This cover encloses the debris room of a pool cleaner and leads the water to its valve.

- Datum: floor under the mouth's centre; z up, y toward the toe.
- Bottom plate: closes the room at z = 8.5. It hinges on a 3 mm pin along x at y = 62.5, z = 13; its knuckles start 9.3 mm either side of the middle. Two raised roofs, 29 mm wide and up to z = 11, cross the edge 32° either side of the toe. Inside the hood a lip, 54.7 mm in radius and flattened at the heel to an arc of 81.4 mm radius about y = 40, which meets y = -41.4 in the middle, also rises to z = 11. Outside the hood, the foot's rim covers the plate from 64.3 mm in radius, up to z = 11, but is cut away at the hinge, 17.9 mm either side of the middle.
- Catch (clasp) on the plate: a 12 mm wide hook at y = -49.3, with a barb 1.7 mm toward the heel, underside at z = 25, top at z = 30. Its button, 80 mm wide and up to z = 31, fills the heel and moves 2.6 mm inward. It then reaches y = -44.0 in the middle, and y = -41.4 at two 6 mm posts at x = ±24, which rise to z = 20.
- Valve: of ABS, with a flat face through y = 0, z = 114, leaning 30° from upright toward the toe as it descends. A plate 43.4 x 80.2 x 2.5 mm enters the hood there, from 4.1 mm below the top edge.
- Basket: up to z = 94, taken out downward; its shoulder at z = 34.2 must seal.
- Pressure: 0.25 bar from outside. Sun and chlorine.
- 60,000 a year.

A round band, 57.5 mm in radius and up to z = 37, meets the bottom plate. Above it a faceted cone narrows toward the valve face, so one moulding joins the round room to the tall, narrow inlet.

ABS cements well to the valve. It must be a UV-stabilised grade, as plain ABS turns brittle in the sun. Parted at the rim, the hood comes off a core from below, with slides for the catch and the hinge hole. Walls are 2.5 mm.

Where band and cone meet, a shelf at z = 34.5 lies 0.3 mm above the basket's shoulder. The basket is lighter than water and the flow pushes it up, so its shoulder closes on the shelf; even open, the gap is no wider than the 0.3 mm openings of the basket's mesh. The valve window leaves 0.3 mm round the entering plate, which therefore locates the hood for cementing.

At the heel, a 2 mm wall behind the button keeps the debris room closed, and clears the pressed button by about 0.5 mm. A tab in front of it has a 13 mm wide window with its sill at z = 24.5, which takes the barb. The tab's lower edge has a 0.9 mm chamfer that meets the hook as the plate shuts. The hinge lug is 18 mm wide, with a 3.25 mm hole.

The part in FreeCAD (millimetres):

```python
"""Hood."""

import FreeCAD as App
import Part
from FreeCAD import Vector
from math import cos, radians, sin, tan

WALL = 2.5
DRAFT = 1
RIB_DRAFT = 0.6
RIB = 2
PLAY = 0.3
FACE_Y = -101
WINDOW_HALF, WINDOW_TOP, WINDOW_BOTTOM = 22, 39.5, -41.3
TUBE_SLOPE = 30
HEAD_HEIGHT, SEAM_Z = 114, 43.3  # the hood's top edge: above the floor, and above the valve's middle, from which its window is measured
PLATE_TOP = 8.5
PLATE_R = 66
BAND_R, BAND_TOP, BAND_EDGE_R = 57.5, 37, 2.5
PAD_R, PAD_TOP, PAD_ANGLE, PAD_EDGE_R = 63.5, 30, 64, 0.8
PAD_NIB_R, PAD_NIB_TOP = 1.3, 16
HOOD_BASE = (33, [(0, -43.5), (30.5, -38), (46, 0), (23, 49)])  # height, and half the outline from heel to toe
HOOD_CROWN = (116, [(0, -13), (22.5, -11.5), (24.7, -4), (25.2, 4)])
FACET_ANGLE, FACET_EDGE_R = 41, 3
RECESS_R, RECESS_CENTRE, RECESS_HALF = 83.7, 40, 41.5  # wall behind the clasp
HINGE_Y, HINGE_Z, KNUCKLE_R = 62.5, 13, 3.3
HINGE_PIN_LENGTH = 35
HINGE_HOLE_D = 3.25
LUG_HALF = 9
RIM_TOP = 11  # labyrinth lip on the bottom plate
CLASP_HALF = 40
CLASP_TOP = 31
CLASP_CORNER_R = 14
HOOK_Y = -49.3
HOOK_HALF = 6
HOOK_TOP = 30
CATCH_Z, CATCH_PLAY = 25, 0.5  # the barb's underside, and the room between it and the hood's sill
TAB_HALF, TAB_BOTTOM, TAB_LEAD = 9.5, 19, 0.9
TUNNEL_W, TUNNELS = 24, (58, 122)  # 8.5 high from the toe to the mouth, for leaves, twigs and pebbles
TUNNEL_LEAN = 15  # of their sides
X_AXIS, Z_AXIS = Vector(1, 0, 0), Vector(0, 0, 1)


def level(z):
    """The horizontal plane at height z."""
    return App.Placement(Vector(0, 0, z), App.Rotation())


HEAD_IN_CLEANER = App.Placement(Vector(0, FACE_Y, SEAM_Z), App.Rotation(X_AXIS, -TUBE_SLOPE)) * level(-HEAD_HEIGHT)
CLEANER_IN_HEAD = HEAD_IN_CLEANER.inverse()


def slope(length, angle=DRAFT):
    return length * tan(radians(angle))


def post(radius, z0, z1, at=(0, 0), draft=DRAFT):
    """A round post along z that narrows from z0 to z1."""
    return Part.makeCone(radius, radius - slope(z1 - z0, draft), z1 - z0, Vector(at[0], at[1], z0))


def block(plane, u, v, height, draft=RIB_DRAFT):
    """A drafted block that stands on the rectangle u x v of a plane."""
    def outline(inset, z):
        u0, u1 = u[0] + inset, u[1] - inset
        v0, v1 = v[0] + inset, v[1] - inset
        return Part.makePolygon([Vector(u0, v0, z), Vector(u1, v0, z), Vector(u1, v1, z), Vector(u0, v1, z), Vector(u0, v0, z)])

    solid = Part.makeLoft([outline(0, 0), outline(slope(abs(height), draft), height)], True, True)
    return solid.transformed(plane.toMatrix())


def cross_hole(diameter, y, z, length):
    """A round bar along x."""
    return Part.makeCylinder(diameter / 2, length, Vector(-length / 2, y, z), X_AXIS)


def beyond(plane, offset):
    """The space on the normal's side of a plane."""
    size = 400
    return Part.makeBox(size, size, size, Vector(-size / 2, -size / 2, offset)).transformed(plane.toMatrix())


VALVE_FACE = CLEANER_IN_HEAD * App.Placement(Vector(0, FACE_Y, 0), App.Rotation(X_AXIS, 90))


def hood_section(height, half, inset):
    """One level of the hood: a crowned heel facet between two round flanks."""
    heel, corner, flank, toe = [Vector(x, y, height) for x, y in half]
    left_corner, left_flank, left_toe = [Vector(-p.x, p.y, p.z) for p in (corner, flank, toe)]
    outline = [
        Part.Arc(left_corner, heel, corner),
        Part.Arc(corner, flank, toe),
        Part.LineSegment(toe, left_toe),
        Part.Arc(left_toe, left_flank, left_corner),
    ]
    section = Part.Face(Part.Wire([curve.toShape() for curve in outline]))
    if inset:
        section = section.makeOffset2D(-inset, 2)
    return section.Wires[0]


def hood_cone(inset):
    """The faceted cone, inset from its skin."""
    cone = Part.makeLoft([hood_section(height, half, inset * 1.05) for height, half in (HOOD_BASE, HOOD_CROWN)], True, True)
    facet = App.Placement(Vector(0, 0, HEAD_HEIGHT), App.Rotation(X_AXIS, FACET_ANGLE))
    cone = cone.cut(beyond(facet, -inset))
    if not inset:
        # both edges of the heel, and the one between heel and facet
        edges = [e for e in cone.Edges if e.CenterOfMass.y < HOOD_CROWN[1][1][1] and e.CenterOfMass.z > BAND_TOP]
        cone = cone.makeFillet(FACET_EDGE_R, edges)
    return cone.common(beyond(VALVE_FACE, inset))


def pads(inset):
    """The raised pad on each side of the band."""
    half = radians(PAD_ANGLE / 2) - inset / BAND_R
    height = PAD_TOP - PLATE_TOP - inset
    x, y = -2 * PAD_R * cos(half), 2 * PAD_R * sin(half)
    apex = Vector(0, 0, PLATE_TOP)
    sector = Part.Face(Part.makePolygon([apex, Vector(x, y, PLATE_TOP), Vector(x, -y, PLATE_TOP), apex]))
    # leaning the sector away from its apex drafts both of its sides
    wedge = sector.extrude(Vector(-slope(height, RIB_DRAFT) / sin(half), 0, height))
    pad = post(PAD_R - inset, PLATE_TOP, PAD_TOP - inset, draft=RIB_DRAFT).common(wedge)
    if not inset:
        edges = [e for e in pad.Edges if e.CenterOfMass.z > PLATE_TOP + 1 and abs(e.CenterOfMass.x) > WALL]
        pad = pad.makeFillet(PAD_EDGE_R, edges)
        for end in (1, -1):
            at = (-(PAD_R - PAD_NIB_R) * cos(half), end * (PAD_R - PAD_NIB_R) * sin(half))
            pad = pad.fuse(post(PAD_NIB_R + 0.4, PLATE_TOP, PAD_NIB_TOP, at))
        pad = pad.removeSplitter()
    return [pad, pad.rotated(Vector(0, 0, 0), Z_AXIS, 180)]


def tunnels(wall, top, length):
    """The two ways for coarse debris, from the mouth out through the toe, widened by wall."""
    half = TUNNEL_W / 2 + wall
    points = [Vector(0, side * (half + slope(PLATE_TOP - z, TUNNEL_LEAN)), z) for side, z in ((-1, 0), (1, 0), (1, top), (-1, top))]
    way = Part.Face(Part.makePolygon(points + points[:1])).extrude(Vector(length, 0, 0))
    return [way.rotated(Vector(0, 0, 0), Z_AXIS, toward) for toward in TUNNELS]


def tunnel_notches():
    """The hood's rim steps over the tunnels' roofs."""
    return tunnels(WALL + 0.2, RIM_TOP + 0.05, PLATE_R)


def clasp_outline(margin):
    """The clasp's wide arch, drawn through the heel of the band."""
    half, top, y = CLASP_HALF + margin, CLASP_TOP + margin, -BAND_R / 2
    top_half = half - slope(top)
    points = [Vector(-half, y, 0), Vector(half, y, 0), Vector(top_half, y, top), Vector(-top_half, y, top)]
    arch = Part.Face(Part.makePolygon(points + points[:1])).extrude(Vector(0, -BAND_R, 0))
    corners = [e for e in arch.Edges if e.CenterOfMass.z > top - 0.1 and abs(e.CenterOfMass.x) > 1]
    return arch.makeFillet(CLASP_CORNER_R + margin, corners)


def hood_window():
    """The opening toward the valve; the valve's plate enters it and locates the hood."""
    return block(VALVE_FACE, (-WINDOW_HALF, WINDOW_HALF), (WINDOW_BOTTOM, WINDOW_TOP), WALL + 0.1, -2 * DRAFT)


def catch_window(past=1):
    """The window in the hood's tab that the clasp's hook enters."""
    depth = RIB + 2 + past
    bottom = CATCH_Z - CATCH_PLAY
    return Part.makeBox(2 * HOOK_HALF + 1, depth, HOOK_TOP + 1 - bottom, Vector(-HOOK_HALF - 0.5, HOOK_Y + 1 - depth, bottom))


shelf = BAND_TOP - WALL
hood = post(BAND_R, PLATE_TOP, BAND_TOP)
hood = hood.makeFillet(BAND_EDGE_R, [e for e in hood.Edges if e.CenterOfMass.z > BAND_TOP - 0.1])
hood = hood.fuse(pads(0) + [hood_cone(0)]).removeSplitter()

# hinge lug
lug_x, lug_y = -2 * LUG_HALF, BAND_R - WALL
low_in = Vector(lug_x, lug_y, HINGE_Z - KNUCKLE_R)
low_out = Vector(lug_x, HINGE_Y, HINGE_Z - KNUCKLE_R)
tip = Vector(lug_x, HINGE_Y + KNUCKLE_R, HINGE_Z)
high_out = Vector(lug_x, HINGE_Y, HINGE_Z + KNUCKLE_R)
high_in = Vector(lug_x, lug_y, HINGE_Z + KNUCKLE_R)
lug_outline = Part.Wire([
    Part.LineSegment(low_in, low_out).toShape(),
    Part.Arc(low_out, tip, high_out).toShape(),
    Part.LineSegment(high_out, high_in).toShape(),
    Part.LineSegment(high_in, low_in).toShape(),
])
lug = Part.Face(lug_outline).extrude(Vector(4 * LUG_HALF, 0, 0))
upper, lower = [block(level(HINGE_Z), (-LUG_HALF, LUG_HALF), (0, 2 * HINGE_Y), height) for height in (2 * KNUCKLE_R, -2 * KNUCKLE_R)]
lug = lug.common(upper.fuse(lower))
hood = hood.fuse(lug).removeSplitter()

hood = hood.cut([post(BAND_R - WALL, PLATE_TOP, shelf)] + pads(WALL)).removeSplitter()

# wall behind the clasp
wall = block(level(PLATE_TOP), (-RECESS_HALF - RIB, RECESS_HALF + RIB), (-BAND_R, 0), shelf - PLATE_TOP, -RIB_DRAFT)
wall = wall.common(post(BAND_R - 1, PLATE_TOP, shelf))
wall = wall.cut(post(RECESS_R - RIB, PLATE_TOP, shelf, (0, RECESS_CENTRE), RIB_DRAFT))
recess = block(level(PLATE_TOP), (-RECESS_HALF, RECESS_HALF), (-2 * BAND_R, 0), shelf - PLATE_TOP)
recess = recess.cut(post(RECESS_R - 0.2, PLATE_TOP, shelf, (0, RECESS_CENTRE), -RIB_DRAFT))
hood = hood.fuse(wall.cut(recess)).removeSplitter()

clasp_room = clasp_outline(PLAY).cut(Part.makeCylinder(RECESS_R + 1, shelf, Vector(0, RECESS_CENTRE, 0)))
hood = hood.cut(clasp_room).removeSplitter()

# its chamfer meets the hook's ramp as the plate shuts
tab = block(level(shelf), (-TAB_HALF, TAB_HALF), (HOOK_Y - 0.1 - RIB, HOOK_Y - 0.1), TAB_BOTTOM - shelf)
tab_bottom = [e for e in tab.Edges if e.CenterOfMass.z < TAB_BOTTOM + 0.1]
tab = tab.makeChamfer(TAB_LEAD, [max(tab_bottom, key=lambda e: e.CenterOfMass.y)])
hood = hood.fuse(tab).removeSplitter()

for opening in [hood_cone(WALL), hood_window(), catch_window()] + tunnel_notches():
    hood = hood.cut(opening)
hood = hood.cut(cross_hole(HINGE_HOLE_D, HINGE_Y, HINGE_Z, HINGE_PIN_LENGTH))

result = hood.removeSplitter()
Part.show(result)
```
